Insulate one side of a motor coil inside its slot: from the iron, and from the coil on the next tooth, which may belong to another phase at up to 460 V. We want two layers of insulation between neighbouring coils.

Measured from the motor axis along the tooth's centreline y, the tooth's flank is at x = 3.5 and the yoke at y = 39. The shoe's underside starts at y = 27.7 on the flank and slopes to y = 25.8 at its tip, x = 5.5. The slot's middle plane lies at 15° to the centreline, and the next coil mirrors yours across it. The stack is 51 long, and an insulator on each end carries the turns 2.5 beyond it. The coil side grows to 4.85 thick and is wound in place, with the tooth open on both sides, so the slot side of your part must let the wire in and then close. Resin follows, and service at 150 °C. Two per tooth, twelve teeth, 6,000 motors a year.

The coil side has to be wrapped all round, yet open while it is wound. I make the liner a thin profile that runs along yoke and tooth and straight out over the shoe, with a free flap on the slot side. The flap is held open for winding, then tucked under a lap that covers its end by 3 mm. The lap stands up to y = 31.55, in front of the turns nearest the shoe, so it must be bent back too while they are wound. Each coil brings its own flap, so two layers always lie between neighbours.

The wall is 0.35. Where flap and lap overlap, the two layers with 0.02 of play each take 0.74 up to the slot's middle plane, and the coil can still grow to 4.85 toward the yoke. Corners are rounded by 0.25 inside, so the thin wall bends without a sharp crease.

PPSU stands 150 °C and stays flexible enough for the flap. The section is constant, so the liner is a profile cut to length: 55.4, which stands 2.2 beyond the stack at each end and lengthens the creepage path to the iron.

CAD program (OpenSCAD, mm):

```openscad
// Slot liner. Film that wraps one side of a coil all round, so that two layers part the phases.
// Its flap and lap are held open for winding, then the flap is tucked under the lap.

$fn = 96;

TEETH = 12;
STACK_L = 51;
TOOTH_W = 7;
SHOE_ROOT = 27.7;
SLOT_FLOOR = 39;
LINER_T = 0.35;
LINER_R = 0.25;
LINER_OVERHANG = 2.2;
LINER_LAP = 3;
LINER_PLAY = 0.02;
COIL_BUILD = 4.85;
HALF_TOOTH = 180 / TEETH;
COIL_GAP = 2 * (LINER_T + LINER_PLAY);  // from the middle of the slot: the liner's flap and its lap
COIL_KNEE = (TOOTH_W / 2 + LINER_T + COIL_BUILD + COIL_GAP / cos(HALF_TOOTH)) / tan(HALF_TOOTH);  // from here outward the coil has all its layers

function lean(height, angle) = height * tan(angle);

function heading(from, to) = atan2(to.y - from.y, to.x - from.x);

// The arc that rounds corner p of a path that turns left there, on its way from a to b.
function bend(a, p, b, radius) =
    let (
        start = heading(a, p),
        turn = (heading(p, b) - start + 360) % 360,
        setback = radius * tan(turn / 2),
        centre = p - setback * [cos(start), sin(start)] + radius * [-sin(start), cos(start)],
        steps = ceil($fn * turn / 360)
    )
    [for (i = [0:steps])
        let (angle = start + turn * i / steps)
        centre + radius * [sin(angle), -cos(angle)]];

// An open path with all corners between its ends rounded.
function rounded(path, radius) =
    let (last = len(path) - 1)
    [
        path[0],
        for (i = [1:last - 1]) each bend(path[i - 1], path[i], path[i + 1], radius),
        path[last]
    ];

function reversed(points) = [for (i = [len(points) - 1:-1:0]) points[i]];

// The point at y that lies gap short of the slot's middle plane.
function beside_slot(y, gap) = [y * tan(HALF_TOOTH) - gap / cos(HALF_TOOTH), y];

// The liner's corners, out from its inner face: the flap on the coil's flank, then yoke, tooth and shoe, and the lap over the flap's end.
function liner_path(out) =
    let (
        tooth = TOOTH_W / 2 + LINER_T - out,
        shoe = SHOE_ROOT + LINER_T - out,
        yoke = SLOT_FLOOR - LINER_T + out,
        flap = COIL_GAP - out,
        lap = LINER_T + LINER_PLAY - out,
        start = SHOE_ROOT + LINER_T + 2 * LINER_R,
        knee = beside_slot(COIL_KNEE - lean(out, 90 / TEETH), flap),
        across = out * [cos(HALF_TOOTH), -sin(HALF_TOOTH)],
        tail = beside_slot(start, flap + out) + across,
        head = beside_slot(start + LINER_LAP, lap + out) + across
    )
    [tail, knee, [knee.x, yoke], [tooth, yoke], [tooth, shoe], beside_slot(shoe, lap), head];

module liner() {
    inner = rounded(liner_path(0), LINER_R);
    outer = rounded(liner_path(LINER_T), LINER_R + LINER_T);
    linear_extrude(height = STACK_L + 2 * LINER_OVERHANG, center = true)
        polygon(concat(outer, reversed(inner)));
}

liner();
```
